- The right-hand grip plate of a pump slide that straddles a toy gun's body, 18 mm thick and 64 mm high.
- The player's hand pulls it back and forth with up to 25 N, hundreds of times a day at fairs.
- Datum: X from the slide's middle, Y from the body's top edge.
- Four 6 mm beech dowels, 30 mm long, pass through the body at (±29, −20) and (±29, −54). They are centred on the body.
- Below the body lies a block, 74 mm long, from Y −64.5 to Y −77, its lower corners cut off by 11 mm. Two 3.5 mm flat-head screws with 7 mm heads go into it at (±19, −70.5).
- The plate's inner face stands 0.5 mm off the body.
- Needed: 200 a year.

The hand wants a broad, smooth plate, and the dowels want depth, so I rout it from 6 mm plywood. With the inner face 9.5 mm from the middle, each dowel sits 5.5 mm deep and ends 0.5 mm below the surface, where it can't scratch a palm. The holes go right through and are 6.1 mm, which leaves room for glue.

The plate is 74 mm long and reaches from Y −13.5 to Y −77. That covers the upper dowels with 3.4 mm of wood above their holes, and follows the block below, cut corners included. The screws have 3.7 mm clearance holes with 90 degree countersinks for their 7 mm heads, so nothing stands proud. The outer rim is rounded to 1.5 mm because fingers wrap round it.

The model, in CadQuery:

```python
"""Cheek."""

import cadquery as cq

PLY = 6
EDGE_R = 1.5  # rounded edges
DOWEL_PLAY = 0.1  # stock dowels go into holes one drill size up, with room for glue
LOWER_Y = -54
SLIDE_L = 74
SLIDE_TOP, SLIDE_BOTTOM, SLIDE_CORNER = -13.5, -77, 11
DOWEL_D = 6
DOWEL_PITCH = 58
DOWEL_UPPER_Y = -20
SCREW_HEAD = 7
SCREW_HOLE = 3.7
SCREW_PITCH, SCREW_Y = 38, -70.5

SLIDE_DOWELS = [(side * DOWEL_PITCH / 2, y) for y in (DOWEL_UPPER_Y, LOWER_Y) for side in (-1, 1)]
RIGHT_SCREWS = [(side * SCREW_PITCH / 2, SCREW_Y) for side in (-1, 1)]

end, knee = SLIDE_L / 2, SLIDE_BOTTOM + SLIDE_CORNER
cheek_profile = [
    (-end, SLIDE_TOP),
    (-end, knee),
    (SLIDE_CORNER - end, SLIDE_BOTTOM),
    (end - SLIDE_CORNER, SLIDE_BOTTOM),
    (end, knee),
    (end, SLIDE_TOP),
]

cheek = (
    cq.Workplane("XY")
    .polyline(cheek_profile)
    .close()
    .extrude(PLY)
    .edges("|Z and (not >Y)")
    .fillet(4)
    .edges("|Z and >Y")
    .fillet(3)
    .faces(">Z")
    .edges()
    .fillet(EDGE_R)
)

cheek = (
    cheek.faces(">Z")
    .workplane(origin=(0, 0, PLY))
    .pushPoints(SLIDE_DOWELS)
    .hole(DOWEL_D + DOWEL_PLAY)
    .faces(">Z")
    .workplane(origin=(0, 0, PLY))
    .pushPoints(RIGHT_SCREWS)
    .cskHole(SCREW_HOLE, SCREW_HEAD, 90)
)

result = cheek
```
